At a robot's shoulder, the arm's hub turns beside a fixed wall. I need the fixed ring on which the hub's lip seal runs, with the cable harness passing through its middle. Distances run along the shoulder axis from the floor of a machined recess in the wall's outer face toward the hub. The wall is 12 mm thick there, bored 130 mm, with six M5 threads on a 146 circle; the recess is 166 mm across and 3 mm deep. The seal is 130 × 150 × 12 and lies from 15 to 27 mm. The hub's bolts lie within a 110 mm circle and should stay in reach through your part. The hub turns 185° at up to 180°/s; its own bearing carries all the load. Purge air is inside, solvent mist outside. Quantity: 300 yearly.

The part carries no load, so light 6061 will do, but a lip would wear bare aluminium. I turn it from tube and hard-anodise it. That leaves the seal's track too rough, so it is then polished to Ra 0.2 to 0.8 µm, with no spiral marks left. The rubbing speed is low: π × 0.065 = 0.2 m/s.

The barrel is 129.9 mm across, which slips into the 130 mm bore and serves as the seal's track. It reaches 29 mm from the recess's floor. With a 1.5 mm lead-in for the lip, the full diameter ends at 27.5 mm, just past the seal.

The bore is 116 mm. That leaves the 110 mm bolt circle in reach and a wall of 7 mm. Both mouths have 2 mm chamfers for the harness. A flange, 160 mm across and 6 mm thick, lies in the recess and takes the six M5 screws in 5.5 mm holes. Flange sealant under it and thread locker on the screws close this joint between purge air and mist.

The part in FreeCAD (millimetres):

```python
"""Seal sleeve. z = 0 is the recess's floor, on which the flange lies; z runs away from the hub, so the barrel ends at z = -29."""

import math
import FreeCAD as App
import Part
from FreeCAD import Vector


def polar(radius, angle, centre=(0, 0)):
    return centre[0] + radius * math.cos(math.radians(angle)), centre[1] + radius * math.sin(math.radians(angle))


def circle_of(diameter, count, start=0):
    return [polar(diameter / 2, start + 360 * k / count) for k in range(count)]


CLEARANCE = {3: 3.4, 4: 4.5, 5: 5.5, 6: 6.6, 8: 9, 10: 11}

WIDE_SLIP = 0.1
SEAL_SLEEVE = (130, 150, 12)
NEAR_CHEEK = (-148, -97)
CHEEK_WEB = 12

SLEEVE_FLANGE = 160
SLEEVE_THICK = 6
SLEEVE_BORE = 116
SLEEVE_END = -80
SLEEVE_SCREWS = circle_of(146, 6, 30)


def turned(profile):
    """A body of revolution about z, from (radius, z)."""
    points = [Vector(r, 0, z) for r, z in profile]
    face = Part.Face(Part.makePolygon(points + points[:1]))
    return face.revolve(Vector(0, 0, 0), Vector(0, 0, 1), 360)


def clear_holes(points, size, grip):
    """Clearance holes up to the heads."""
    return [Part.makeCylinder(CLEARANCE[size] / 2, grip + 2, Vector(x, y, -1)) for x, y in points]


def chamfered(points):
    """A turned profile from (radius, z) or (radius, z, chamfer)."""
    out = []
    for before, here, after in zip(points[-1:] + points[:-1], points, points[1:] + points[:1]):
        if len(here) < 3:
            out.append(here)
            continue
        for other in (before, after):
            dr, dz = other[0] - here[0], other[1] - here[1]
            run = here[2] / math.hypot(dr, dz)
            out.append((here[0] + dr * run, here[1] + dz * run))
    return out


SLEEVE_LENGTH = SLEEVE_END - (NEAR_CHEEK[1] - CHEEK_WEB)
SLEEVE_PROFILE = chamfered([
    (SLEEVE_BORE / 2, -SLEEVE_LENGTH, 2),
    ((SEAL_SLEEVE[0] - WIDE_SLIP) / 2, -SLEEVE_LENGTH, 1.5),
    ((SEAL_SLEEVE[0] - WIDE_SLIP) / 2, 0),
    (SLEEVE_FLANGE / 2, 0),
    (SLEEVE_FLANGE / 2, SLEEVE_THICK, 0.5),
    (SLEEVE_BORE / 2, SLEEVE_THICK, 2),
])

sleeve = turned(SLEEVE_PROFILE)
sleeve = sleeve.cut(clear_holes(SLEEVE_SCREWS, 5, SLEEVE_THICK))

result = sleeve
Part.show(result)
```
